The far leg of a travelling bridge is a tapered box of welded plate. It needs a level cross plate near its top, to keep the box in shape.
- The underside lies 1,810 above the leg's base. The leg is 2,288.6 high, and its outer half-width falls evenly from 470 at the base to 220 at the top.
- The sloping sides are 9.53 plate. The front and back plates are 340.9 apart inside.
- It is welded to the front plate first, and the other sides close round it.
- The leg carries 37 kN downward. Allow 2 % of that, 0.7 kN, as a sideways push on this plate.
- Air hoses and leads come down the middle of the leg, up to 80 off centre to the side and 70 toward the back.
- Four a year.

At the plate's upper edge the leg's outer half-width is 470 - 250 x 1,819.5 / 2,288.6 = 271. Less the sloping side and a gap of about 0.6 for fitting, that makes the part 522 long. It fills the full 340.9 from front to back.

I cut it from the leg's own 9.53 S235 plate. The hoses and leads need a way through, so the middle has a window of 362 by 200 with 50 corner radii, which clears all their positions. That leaves a frame 70 wide along the front and back and 80 at the ends. With 0.7 kN at the middle of a 70 strip, the bending stress is 700 x 522 / 4 / 7,890 = 12 MPa.

The part in CadQuery (millimetres):

```python
"""High far rib. The middle of its underside is the origin, 1,810 above the leg's base; the heights below are from the floor."""

import cadquery as cq

PLATE = 9.53
SEAT = 25.4
FAR_D = 360  # depth of the leg, over its front and back plates
BEAM_Z0 = 4060
BED = 6
CAP_TOP = BEAM_Z0 - BED
CAP_Z = CAP_TOP - SEAT
RIB_Z = (2350, 2950, 3550)
FAR_Z1 = 1740
FAR_BASE = 470
FAR_NECK = 220
FAR_H = CAP_Z - FAR_Z1
FAR_IN = FAR_D - 2 * PLATE

z = RIB_Z[2]

length = 2 * round(FAR_BASE - (FAR_BASE - FAR_NECK) * (z + PLATE - FAR_Z1) / FAR_H - PLATE - 0.6)
window = cq.Workplane("XY").rect(length - 160, 200).extrude(PLATE).edges("|Z").fillet(50)
rib = cq.Workplane("XY").rect(length, FAR_IN).extrude(PLATE).cut(window)

result = rib
```
